A shallow wooden box on an easel needs a rear wall between two side walls 105 mm high, whose inner faces are 361 mm apart and which can be cut 5 mm deep to receive its ends. Measured from the box's underside, it also holds the rear edges of two 4 mm panels, a floor at 5 to 9 mm and a tray at 89 to 93 mm, each reaching 4.5 mm past the wall's inner face; the tray carries 30 N. Painters lay up to five wet brushes across its top, on the right-hand half, with handles up to 12 mm thick that must not roll, and 10,000 walls are needed a year for indoor use.

Beech board, 12 mm thick and 105 mm high, matches the side walls. At 371 mm long it enters each of them by 5 mm, which locates it and adds a shoulder to the glued area. Each glued face of these corners still has end grain on one side, so it is the two panels, glued into grooves in this wall and the side walls, that tie the corners together.

Two grooves, 5 mm deep and 4.2 mm high, take the panels with 0.2 mm for glue and leave 7 mm of wood behind them. The panels stop 0.5 mm short of the bottom, so they cannot hold the joint open.

The brushes lie in five half-round notches of 14 mm diameter, 30 mm apart, which leaves 16 mm of rim between them. Each is 7 mm deep. Its bottom is 5 mm above the tray, so handles clear the surface and 4.8 mm of wood remains over the groove. Grooves and notches are all router work.

The model, in OpenSCAD:

```openscad
// Box back. Its inner face is y = 0; brushes lie in the notches.

$fn = 96;

INNER = 385; // between the legs
BOARD_EDGE = 1;
FIT = 0.2;
BOX_H = 105;
BOX_T = 12;
PLY = 4;
GROOVE = 5;
GROOVE_LIP = 5;
RIM = 12; // above the tray
NOTCHES = 5;
NOTCH_D = 14;
NOTCH_PITCH = 30;
NOTCH_X = 35;
GROOVE_W = PLY + FIT;
BOX_IN = INNER - 2 * BOX_T;
TRAY_Z = BOX_H - RIM - PLY;
eps = 0.01;

module back() {
    rotate([90, 0, 90])
        linear_extrude(BOX_IN + 2 * GROOVE, center = true)
            difference() {
                offset(r = BOARD_EDGE)
                    offset(delta = -BOARD_EDGE)
                        square([BOX_T, BOX_H]);
                grooves();
            }
}

module grooves() {
    for (z = [GROOVE_LIP, TRAY_Z])
        translate([-eps, z])
            square([GROOVE + eps, GROOVE_W]);
}

module notches() {
    for (n = [0 : NOTCHES - 1])
        translate([NOTCH_X + n * NOTCH_PITCH, -eps, BOX_H])
            rotate([-90, 0, 0])
                cylinder(d = NOTCH_D, h = BOX_T + 2 * eps);
}

difference() {
    back();
    notches();
}
```
